- Closes the top of a servo motor, holds its upper bearing, and carries an encoder board and a plastic cap.
- Datum: top face of the motor housing, on the shaft's axis, front at −y. The housing's mouth is 71 mm; its top is 85 mm wide, from y = −39 to 43.
- Bearing: 12 × 28 × 8 mm, from z = −11.5 to −3.5, pressed upward with 40 N; it slides in its seat. The shaft ends at 2.5 mm with a magnet up to 3 mm.
- Encoder board: underside at 5.5 mm, M3 screws at (±21, 19.5).
- Cap: M3 screws at (±35.5, −20) and (±35.5, 34), seats at 7.5 mm. Its skirt surrounds the shield and leaves room 80.5 mm wide, back to y = 41.
- M5 tie bolts, 3 kN each, at (±24, −33.5) and (±25, 35.5). Under the rear pair the housing is an open pocket.
- M3 screws into the housing at (±36.7, −12).
- Yearly need: 8,000.

Most of this plate is lightly loaded; only the rear bolts are awkward, because they pull over open pockets. It is die-cast in A380, which allows thickness just where it is wanted.

The plate is 3 mm thick. Two rear pads, 26 × 15 mm, are 6.5 mm thick and bridge the pockets. For the same bending moment the stress there falls to (3 / 6.5)² = 21% of the thin plate's.

A ring 70.96 mm across and 3 mm deep centres the shield in the housing. A 36 mm hub hangs down round the bearing, with a 28.01 mm sliding seat. Its step at −3.5 mm takes the upward preload, and a 22 mm hole lets the magnet face the encoder. Ring, face and seat are turned in one holding.

Cast bosses rise to 5.5 mm for the board and 7.5 mm for the cap. The outline, 79.6 × 78.7 mm, stays inside the housing's edge and the cap's skirt.

CAD program (FreeCAD, mm):

```python
"""End shield."""

import math

import FreeCAD as App
import Part
from FreeCAD import Vector

DRAFT = 1  # degrees
LEAN = math.tan(math.radians(DRAFT))
LEAD_IN, CAST_R = 0.5, 0.8
CLEAR = {3: 3.4, 4: 4.5, 5: 5.5, 6: 6.6, 8: 9}  # ISO 273 medium
PILOT_PLAY = 0.04
CAP_Z = 455
CAP_SCREWS = [(sx * 35.5, y) for sx in (-1, 1) for y in (-20, 34)]
CAP_SEAT = 7.5
TIE_BOLTS = [(sx * x, y) for sx in (-1, 1) for x, y in ((24, -33.5), (25, 35.5))]
TIE_M = 5
RADIAL = (12, 28, 8)  # 6001
REAR_BEARING_Z = 443.5
MOTOR_MOUTH_D = 71
RING_H = 3
RING_WALL = 3
HUB_D = 36
HUB_BORE = 22
MOTOR_SCREWS = [(-36.7, -12), (36.7, -12)]
SHIELD_T, SHIELD_W, SHIELD_Y, SHIELD_R, BOSS_D = 3, 79.6, (-38, 40.7), 3.5, 7.5
TIE_PAD, TIE_PAD_T = (26, 15), 6.5  # the shield's rear corners bridge the motor housing's pockets; the tie bolts are tightened to 3 N m
ENCODER_AT = 5.5
ENCODER_SCREWS = [(-21, 19.5), (21, 19.5)]


def outline(points, z):
    """A closed outline at height z; a third number rounds that square corner."""
    edges = []
    first = last = None
    for i, p in enumerate(points):
        start = end = corner = Vector(p[0], p[1], z)
        arc = None
        if len(p) == 3:
            r = p[2]
            before = (Vector(*points[i - 1][:2], z) - corner).normalize()
            after = (Vector(*points[(i + 1) % len(points)][:2], z) - corner).normalize()
            start, end = corner + before * r, corner + after * r
            middle = corner + (before + after) * (r * (1 - math.sqrt(0.5)))
            arc = Part.Arc(start, middle, end).toShape()
        if last is None:
            first = start
        else:
            edges.append(Part.LineSegment(last, start).toShape())
        if arc is not None:
            edges.append(arc)
        last = end
    edges.append(Part.LineSegment(last, first).toShape())
    return Part.Wire(edges)


def turned(*runs):
    """A turned piece, from runs of (radius, z) around its half section."""
    points = [Vector(r, 0, z) for run in runs for r, z in run]
    face = Part.Face(Part.makePolygon(points + points[:1]))
    return face.revolve(Vector(0, 0, 0), Vector(0, 0, 1), 360)


def both_sides(points):
    """The right half of an outline, and its mirror image."""
    return points + [(-p[0], *p[1:]) for p in reversed(points)]


def circles(shape, *places):
    """The round edges on the axis at these (radius, z)."""
    return [edge for edge in shape.Edges if isinstance(edge.Curve, Part.Circle)
            and any(abs(edge.Curve.Radius - r) + (edge.Curve.Center - Vector(0, 0, z)).Length < 0.01 for r, z in places)]


def holes(places, radius, height):
    return [Part.makeCylinder(radius, height, Vector(x, y, 0)) for x, y in places]


SHIELD_RING_R = (MOTOR_MOUTH_D - PILOT_PLAY) / 2
SLIDING_SEAT_R = (RADIAL[1] + 0.01) / 2
SHIELD_HUB_AT = REAR_BEARING_Z - CAP_Z
SHIELD_RING = [(SHIELD_RING_R - LEAD_IN, -RING_H), (SHIELD_RING_R, LEAD_IN - RING_H), (SHIELD_RING_R, 0)]
SHIELD_TROUGH = [(SHIELD_RING_R - RING_WALL - 0.3, 0), (SHIELD_RING_R - RING_WALL, -RING_H)]
SHIELD_HUB = [(HUB_D / 2 - 0.6, SHIELD_HUB_AT), (HUB_D / 2, 0)]
SHIELD_SEAT = [(SLIDING_SEAT_R + LEAD_IN, SHIELD_HUB_AT), (SLIDING_SEAT_R, SHIELD_HUB_AT + LEAD_IN), (SLIDING_SEAT_R, SHIELD_HUB_AT + RADIAL[2]), (HUB_BORE / 2, SHIELD_HUB_AT + RADIAL[2]),
               (HUB_BORE / 2, SHIELD_T)]


def end_shield_plate():
    def plate_outline(z):
        d = z * math.tan(math.radians(3 * DRAFT))
        x, r = SHIELD_W / 2 - d, SHIELD_R - d
        return outline(both_sides([(x, SHIELD_Y[0] + d, r), (x, SHIELD_Y[1] - d, r)]), z)

    def relief_outline(z):
        d = (TIE_PAD_T - z) * math.tan(math.radians(3 * DRAFT))
        x, y = SHIELD_W / 2 - TIE_PAD[0] - d, SHIELD_Y[1] - TIE_PAD[1] - d
        return outline(both_sides([(SHIELD_W, -SHIELD_W), (SHIELD_W, y), (x, y, SHIELD_R + d), (x, SHIELD_W)]), z)

    plate = Part.makeLoft([plate_outline(0), plate_outline(TIE_PAD_T)], True, True)

    # all but the two pads
    relief = Part.makeLoft([relief_outline(SHIELD_T), relief_outline(TIE_PAD_T)], True, True)
    relief = relief.makeFillet(CAST_R, [e for e in relief.Edges if abs(e.CenterOfMass.z - SHIELD_T) < 0.01])
    plate = plate.cut(relief)

    bosses = []
    for places, top in ((CAP_SCREWS, CAP_SEAT), (ENCODER_SCREWS, ENCODER_AT)):
        for x, y in places:
            bosses.append(Part.makeCone(BOSS_D / 2, BOSS_D / 2 - 3 * (top - SHIELD_T) * LEAN, top - SHIELD_T, Vector(x, y, SHIELD_T)))
    return plate.multiFuse(bosses).removeSplitter()


shield = end_shield_plate()
hub = turned([(0, SHIELD_HUB_AT)], SHIELD_HUB, [(0, 0)])
ring = turned(SHIELD_TROUGH, SHIELD_RING)
shield = shield.multiFuse([hub, ring]).removeSplitter()
shield = shield.makeFillet(CAST_R, circles(shield, SHIELD_HUB[1], SHIELD_TROUGH[0]))
shield = shield.cut(turned([(0, SHIELD_HUB_AT)], SHIELD_SEAT, [(0, SHIELD_T)]))
shield = shield.cut(
    holes(TIE_BOLTS, CLEAR[TIE_M] / 2, TIE_PAD_T)
    + holes(MOTOR_SCREWS, CLEAR[3] / 2, SHIELD_T)
    + holes(CAP_SCREWS + ENCODER_SCREWS, 1.5, CAP_SEAT)
)

result = shield.removeSplitter()
Part.show(result)
```
